A 9 kg battery, 330 x 170 x 100 mm, is pushed by hand through a side door into a truck's electrics housing, where it slides on a flat steel floor onto a fixed blind-mating plug. This part must catch a pack that is entered askew, lead it straight to the plug and hold it sideways and from above while the truck moves. The floor has four M5 threads in a rectangle of 240 mm along the battery's path by 202 mm across, centred on the seated battery; the room is 350 mm long, 230 mm wide and 130 mm high, and 30 are made a year.

The floor already carries the battery, so only a roof and two sides are missing. One strip of 2 mm DC01 sheet, laser cut and bent to a hat shape, gives all three and two feet for the screws.

Inside it is 172 mm wide and 101 mm high, which is 1 mm of play at each side and above. Over its 300 mm length the pack can stand askew by only 2 / 300, or 0.4 degrees, when it meets the plug.

Such a close fit is hard to find by hand, so the mouth is flared. Roof and sides each have a 16 mm flap bent out by 30 degrees, which opens the entry by 8 mm. The flaps stop short of the corners, so they can be bent without touching.

Four 5.5 mm holes in the feet match the floor's threads. Zinc plating protects the sheet where paint would soon be rubbed off.

CAD program (CadQuery, mm):

```python
"""Battery tunnel."""

import math
import cadquery as cq

CLEAR = {3: 3.4, 4: 4.5, 5: 5.5, 6: 6.6, 8: 9, 10: 11, 12: 13.5}  # ISO 273 medium
THIN_T = 2
BATTERY = (330, 170, 100)
TUNNEL_L, TUNNEL_PLAY, TUNNEL_FOOT = 300, 1, 24
FLARE_L, FLARE_ANGLE, FLARE_ROOT, FLARE_INSET = 16, 30, 5, 8  # roof and sides open 8 at the mouth
TUNNEL_HOLES = (240, BATTERY[1] + 2 * TUNNEL_PLAY + 30)
BOTH = (1, -1)


def bend(sheet, inside, outside, t, r):
    """Round the bends of a sheet of thickness t, with inside radius r, at the middles of their edges."""
    for points, radius in ((inside, r), (outside, r + t)):
        edges = [sheet.edges(cq.selectors.NearestToPointSelector(p)).val() for p in points]
        sheet = sheet.newObject(edges).fillet(radius)
    return sheet


def flare(height, half_width):
    """Flared lip at the mouth, on a sheet whose middle is at the given height."""
    h = THIN_T / 2
    a = math.radians(FLARE_ANGLE)
    miter = h * math.tan(a / 2)
    dx, dz = h * math.sin(a), h * math.cos(a)
    outline = [
        (-TUNNEL_L / 2, height - h),
        (-TUNNEL_L / 2, height + h),
        (root + miter, height + h),
        (root - along + dx, height + out + dz),
        (root - along - dx, height + out - dz),
        (root - miter, height - h),
    ]
    lip = cq.Workplane("XZ").workplane(offset=-half_width).polyline(outline).close().extrude(2 * half_width)
    return bend(lip, [(root + miter, 0, height + h)], [(root - miter, 0, height - h)], THIN_T, THIN_T)


y, z = BATTERY[1] / 2 + TUNNEL_PLAY + THIN_T / 2, BATTERY[2] + TUNNEL_PLAY + THIN_T / 2
root, along, out = -TUNNEL_L / 2 - FLARE_ROOT, FLARE_L * math.cos(math.radians(FLARE_ANGLE)), FLARE_L * math.sin(math.radians(FLARE_ANGLE))

yi, yo = y - THIN_T / 2, y + THIN_T / 2
zi, zo = z - THIN_T / 2, z + THIN_T / 2
foot = y + TUNNEL_FOOT
points = [
    (-foot, 0), (-foot, THIN_T), (-yo, THIN_T), (-yo, zo), (yo, zo), (yo, THIN_T),
    (foot, THIN_T), (foot, 0), (yi, 0), (yi, zi), (-yi, zi), (-yi, 0),
]
tunnel = cq.Workplane("YZ").workplane(offset=-TUNNEL_L / 2).polyline(points).close().extrude(TUNNEL_L)
tunnel = bend(
    tunnel,
    [(0, s * yo, THIN_T) for s in BOTH] + [(0, s * yi, zi) for s in BOTH],
    [(0, s * yi, 0) for s in BOTH] + [(0, s * yo, zo) for s in BOTH],
    THIN_T,
    THIN_T,
)

tunnel = tunnel.union(flare(z, y - FLARE_INSET))
for s in BOTH:
    flap = flare(y, z / 2 - FLARE_INSET).rotate((0, 0, 0), (1, 0, 0), -90 * s)
    tunnel = tunnel.union(flap.translate((0, 0, z / 2)))

holes = cq.Workplane("XY").rarray(*TUNNEL_HOLES, 2, 2).circle(CLEAR[5] / 2).extrude(THIN_T)
result = tunnel.cut(holes)
```
